Each propeller blade of our drone is held by one M4 bolt through its root, between a hub seat and a cap that stand 6 mm apart. The root is a glass-filled nylon disc, 22 mm across and 6 mm thick, with the bolt at its centre. At full speed the blade pulls outward with 1.7 kN. The bolt is done up firmly, and nylon creeps under that. Design a piece to go round the bolt inside the root, so that neither the pull nor the clamping harms the plastic. The hole in the blade will be made to suit. It works outdoors, wet at times. With sixteen in an aircraft, the yearly need is 800.

Bearing pressure decides the outside. On a bare 4 mm bolt, 1.7 kN over a 6 mm root is 71 MPa, too much for nylon that has taken up water. A 7 mm sleeve brings it down to 40 MPa and still leaves over 7 mm of plastic around it.

Its length is 6 mm, the distance from hub seat to cap. The bolt then clamps metal on metal, and the root is held without being crushed, so the bolt keeps its tension as the nylon settles. The 4.2 mm bore slips over the bolt and leaves a 1.4 mm wall.

I use 303 stainless, which needs no coating in the rain. Ground bar already has the right outside, so each piece is only drilled and parted off on the lathe, then tumbled to take off its burrs.

CAD program (build123d, mm):

```python
"""Blade sleeve. Spreads the blade's 1.7 kN of pull over its root, and takes the bolt's clamp off the nylon."""

from build123d import *

ROOT_T = 6
BLADE_SLEEVE_D = 7
BLADE_HOLE = 4.2
ON = (Align.CENTER, Align.CENTER, Align.MIN)


def rod(d, z0, z1, at=((0, 0),), place=Location(), mode=Mode.ADD):
    with Locations([place * Pos(x, y, min(z0, z1)) for x, y in at]):
        Cylinder(d / 2, abs(z1 - z0), align=ON, mode=mode)


def drill(d, z0, z1, at=((0, 0),), place=Location()):
    rod(d, z0, z1, at, place, Mode.SUBTRACT)


with BuildPart() as bush:
    rod(BLADE_SLEEVE_D, 0, ROOT_T)
    drill(BLADE_HOLE, 0, ROOT_T)

result = bush.part
```
